Each front door of our laser cutter has a safety switch that cuts the beam and stops the axes. Design the mount between that switch and the frame post beside it.

- Post: steel tube with a 4 mm wall. The face towards the switch is flat over 54 mm.
- Switch: 31 mm wide, 31 mm thick, 96 mm long, hanging upright. Its back must stand 12 mm off the post's face, or its mouth misses the tongue on the door. Its centre line lies 16.5 mm from the rear edge of the flat.
- Its only fixings are two M4 x 40 screws through its thickness, 20 mm apart and both 33 mm below its top.

The door is worked by hand, about weekly, and the tongue must not rock the switch. There is metal dust about. The post is painted with the frame, after your part is on it. We need 160 a year.

The mount has to fill 12 mm, give the screws a thread and keep the switch from rocking. A piece of 30 x 12 mm flat bar in S235, sawn 60 mm long and welded to the post, does all three.

The M4 screws pass 31 mm of switch, so 9 mm of thread is left for the pad, and they end 3 mm short of the post. The post's own wall would give only 4 mm. Both holes are tapped right through and masked when the frame is painted.

As both screws sit at one height, the switch could tip about them. The pad therefore backs it from 13 mm above the screws to 47 mm below.

At 30 mm wide it reaches 15 mm from the centre line and stops 1.5 mm short of the post's rounded corner, so it lies flat for welding.

The model, in OpenSCAD:

```openscad
// Interlock pad.

$fn = 96;

INTERLOCK_HOLES = [[-10, -33], [10, -33]];
INTERLOCK_PAD = [30, 12, [-80, -20]];
eps = 0.01;

wide = INTERLOCK_PAD[0];
thick = INTERLOCK_PAD[1];
ends = INTERLOCK_PAD[2];

module slab(xs, ys, zs) {
    translate([xs[0], ys[0], zs[0]])
        cube([xs[1] - xs[0], ys[1] - ys[0], zs[1] - zs[0]]);
}

module drill(points, d, depth) {
    for (p = points)
        translate([p[0], p[1], -depth - eps])
            cylinder(d = d, h = depth + 2 * eps);
}

difference() {
    slab([-wide / 2, wide / 2], ends, [-thick, 0]);
    drill(INTERLOCK_HOLES, 4, thick);
}
```
